Two of these brackets hold an obstacle camera bar of about 0.1 kg below and ahead of a drone's nose. Measured forward from the aircraft's centre and down from its flat belly, each is fixed by M3 screws at 133 and 153 mm on the belly, and it meets the bar's flat top 35.5 mm down, at an M3 thread 213 mm forward that must be reached from above. The body's nose ends at 169 mm and the bar's front at 220 mm; landings reach 3 g, the bar must not shift its aim, and 300 brackets are needed a year.

A screwdriver has to reach the front screw from above, so the upper leg must turn down before it covers that screw. That gives a Z shape: along the belly, down at 196 mm, then forward as a foot that ends at 219 mm, just behind the bar's front.

A flat strip with two right-angle bends does this in one piece. It is laser-cut from 5052-H32, which bends cold without cracking at the 4 mm inner radius used here. No tool has to be made.

The strip is 12 mm wide and 3 mm thick. At 3 g each bracket carries 1.5 N, at most 60 mm from the nearer belly screw. Across that screw's hole this gives 90 / 12.9 = 7 MPa, so strength doesn't set the thickness.

Two screws in line on the belly keep the strip from swinging, and so hold the camera's aim.

CAD program (FreeCAD, mm):

```python
"""Camera hanger. y counts from the aircraft's centre and is negative forward; z = 0 lies 19 mm above the belly."""

import math

import FreeCAD as App
import Part
from FreeCAD import Vector

CLEAR = {3: 3.4, 4: 4.5}  # clearance holes
BELLY = -19
CAMERA_TOP = -56
SADDLE_T = 1.5
HANGER_W = 12
HANGER_T = 3
HANGER_R = 4
HANGER_FROM = -126
HANGER_DROP_Y = -196
HANGER_TO = -219
HANGER_SCREWS_Y, FOOT_SCREW_Y = (-133, -153), -213


def pillars(d, places, z0, z1):
    return [Part.makeCylinder(d / 2, abs(z1 - z0), Vector(x, y, min(z0, z1))) for x, y in places]


def holes(shape, d, places, z0, z1):
    return shape.cut(pillars(d, places, z0, z1))


def outline(corners):
    """A face in the YZ plane through corners (y, z) or (y, z, radius)."""
    points = [Vector(0, c[0], c[1]) for c in corners]
    edges = []
    last = points[-1]  # the last corner is a sharp one
    for i, corner in enumerate(corners):
        p = points[i]
        if len(corner) == 2:
            edges.append(Part.LineSegment(last, p).toShape())
            last = p
            continue
        r = corner[2]
        back_dir = (points[i - 1] - p).normalize()
        next_dir = (points[(i + 1) % len(points)] - p).normalize()
        half = back_dir.getAngle(next_dir) / 2
        start = p + back_dir * (r / math.tan(half))
        middle = p + (back_dir + next_dir).normalize() * (r / math.sin(half) - r)
        end = p + next_dir * (r / math.tan(half))
        edges.append(Part.LineSegment(last, start).toShape())
        edges.append(Part.Arc(start, middle, end).toShape())
        last = end
    return Part.Face(Part.Wire(edges))


HANGER_FOOT_Z = CAMERA_TOP + SADDLE_T

inner, outer, back = HANGER_R, HANGER_R + HANGER_T, HANGER_DROP_Y + HANGER_T
profile = outline([(HANGER_FROM, BELLY), (HANGER_DROP_Y, BELLY, outer), (HANGER_DROP_Y, HANGER_FOOT_Z + HANGER_T, inner), (HANGER_TO, HANGER_FOOT_Z + HANGER_T), (HANGER_TO, HANGER_FOOT_Z),
                   (back, HANGER_FOOT_Z, outer), (back, BELLY - HANGER_T, inner), (HANGER_FROM, BELLY - HANGER_T)])
hanger = profile.translated(Vector(-HANGER_W / 2, 0, 0)).extrude(Vector(HANGER_W, 0, 0))
hanger = holes(hanger, CLEAR[3], [(0, y) for y in (*HANGER_SCREWS_Y, FOOT_SCREW_Y)], HANGER_FOOT_Z, BELLY)

result = hanger
Part.show(result)
```
